A folding aircraft has six fixed stubs, and this part ends each of them and carries a hinged arm. Positions count outward from the end of the stub's tube.
- The stub is a carbon tube, 40 mm outside and 38 mm bore.
- The arm's flat face meets this part at 24 mm. Two arcs on it, 35.8 mm across and only above the axis, enter by 3 mm; the key between them at the top is 5 mm wide and reaches 20.6 mm from the axis.
- The arm's 10 mm tongue, with a 0.5 mm friction washer on each side, turns on a 6 mm pin at 17 mm, 12 mm below the axis.
- The arm folds 90° down. A flat 20.5 mm below its axis then lands on this part.
- A collar locks the joint, over a 44 × 1.5 O-ring. Locked, its internal M46 × 1.5 thread lies from 4 to 15.5 mm, behind a plain mouth of 46.5 mm.
- A harness plug, 15.5 × 8.4 mm, passes above the hinge.
- Locked: 100 N upward, 534 mm out. Folded: 6.5 kN outward on the pin.
- Rain; 720 a year.

Almost every surface is round about one axis, so I turn the part from 7075 and then mill the hinge. A 42 mm spigot, 37.9 mm across, leaves 0.05 mm for adhesive all round; two cross holes take rivets. Its wall is 1.1 mm and sees 53 N m, or 47 MPa.

Outside come a land, a 44 mm seat for the O-ring, the thread, and a 42 mm nose that leads the collar on. The nose is bored to 36 mm for the arm's two arcs and notched 5.2 mm wide for the key.

The fold sets the stop: 17 − (20.5 − 12) = 8.5 mm from the tube's end. Below the axis I mill the nose back to that face and leave two ears, 11.06 mm apart and 3.47 mm thick. Each has 5 mm of width left beside the pin, so 6.5 kN gives 3,250/(3.47 × 5) = 187 MPa. The stress peaks at the hole come on top of that, so I want the margin of 7075. The window above the hinge stays open for the plug. Black anodising protects it from rain.

CAD program (CadQuery, mm):

```python
"""Body fitting."""

import math

import cadquery as cq

RIVET_HOLE = 3.1
LIP_D = 47
SPAR_BORE = 38
GLUE = 0.1
SPIGOT_D, SPIGOT, SPIGOT_BORE = SPAR_BORE - GLUE, 42, 35.7
LAND = 1
SEAL_D = 44
SEAL_END = 3.4
THREAD_D = 46
THREAD_END = 14.5
NOSE_D, NOSE_BORE, BUTT, NOSE_RELIEF_Z, WEB = 42, 36, 24, -4, 2
PIVOT_X, PIVOT_Z, KNUCKLE_R = 17, -12, 5.5
NOSE_Z = PIVOT_Z + KNUCKLE_R
PAD_Z = -20.5
FOLD_STOP = PIVOT_X + PAD_Z - PIVOT_Z
TONGUE, HINGE_WASHER, FORK, FORK_LEAD = 10, 0.5, 18, 0.8
FORK_GAP = TONGUE + 2 * HINGE_WASHER + 0.06
KEY = 5
CROWN_HIGH = 3
KEY_NOTCH = (CROWN_HIGH + 0.5, KEY + 0.2)
PIN_D = 6
STUB_RIVET_X = -29


def turned(profile):
    """The solid of revolution of (distance along the axis, diameter) corners."""
    return cq.Workplane("XZ").polyline([(a, d / 2) for a, d in profile]).close().revolve(360, (0, 0, 0), (1, 0, 0))


def side_holes(x, z, d, reach):
    """A cross hole along y, to cut with."""
    return cq.Workplane("XZ", origin=(x, 0, z)).circle(d / 2).extrude(reach, both=True)


BODY_FITTING_OUTSIDE = [(-SPIGOT, SPIGOT_D - 1), (-SPIGOT + 0.5, SPIGOT_D), (0, SPIGOT_D), (0, LIP_D), (LAND, LIP_D), (LAND, SEAL_D), (SEAL_END, SEAL_D), (SEAL_END, THREAD_D),
                        (THREAD_END - (THREAD_D - NOSE_D) / 2, THREAD_D), (THREAD_END, NOSE_D), (BUTT - 0.5, NOSE_D), (BUTT, NOSE_D - 1)]


def cable_window(d, floor):
    """The bore of a fitting, cut flat above the hinge."""
    half = math.sqrt((d / 2) ** 2 - floor**2)
    return (
        cq.Workplane("YZ", origin=(WEB, 0, 0))
        .moveTo(-half, floor)
        .threePointArc((0, d / 2), (half, floor))
        .close()
        .extrude(BUTT - WEB)
        .edges("|X")
        .fillet(3.5)
    )


def knuckle(root, y):
    """An ear of the fork from x = root, rounded below the pin and square above it."""
    diagonal = KNUCKLE_R * math.sqrt(0.5)
    return (
        cq.Workplane("XZ", origin=(0, y, 0))
        .moveTo(root, PIVOT_Z - KNUCKLE_R)
        .lineTo(PIVOT_X, PIVOT_Z - KNUCKLE_R)
        .threePointArc((PIVOT_X + diagonal, PIVOT_Z - diagonal), (PIVOT_X + KNUCKLE_R, PIVOT_Z))
        .lineTo(PIVOT_X + KNUCKLE_R, NOSE_Z)
        .lineTo(root, NOSE_Z)
        .close()
        .extrude((FORK - FORK_GAP) / 2)
    )


blank = turned([*BODY_FITTING_OUTSIDE, (BUTT, 0), (WEB, 0), (WEB, SPIGOT_BORE), (-SPIGOT, SPIGOT_BORE)])
fitting = blank.cut(cable_window(NOSE_BORE, NOSE_Z))

# room for the arm to fold
relief = cq.Workplane(origin=(FOLD_STOP, 0, NOSE_RELIEF_Z - THREAD_D)).box(BUTT, 2 * THREAD_D, THREAD_D, centered=(False, True, False))
fitting = fitting.cut(relief)

for y in (-FORK_GAP / 2, FORK / 2):
    fitting = fitting.union(knuckle(FOLD_STOP, y))

# lead-in for the tongue
tip, mouth = PIVOT_X + KNUCKLE_R, FORK_GAP / 2 + FORK_LEAD
lead_in = (
    cq.Workplane("XY", origin=(0, 0, NOSE_Z))
    .polyline([(tip, -mouth), (tip, mouth), (tip - mouth, 0)])
    .close()
    .extrude(-2 * KNUCKLE_R)
)
fitting = fitting.cut(lead_in)

# notch for the key
notch = cq.Workplane(origin=(BUTT - KEY_NOTCH[0], 0, 0)).box(*KEY_NOTCH, NOSE_D, centered=(False, True, False))
fitting = fitting.cut(notch)

fitting = fitting.cut(side_holes(PIVOT_X, PIVOT_Z, PIN_D, FORK))
fitting = fitting.cut(side_holes(STUB_RIVET_X, 0, RIVET_HOLE, SPIGOT_D))

result = fitting
```
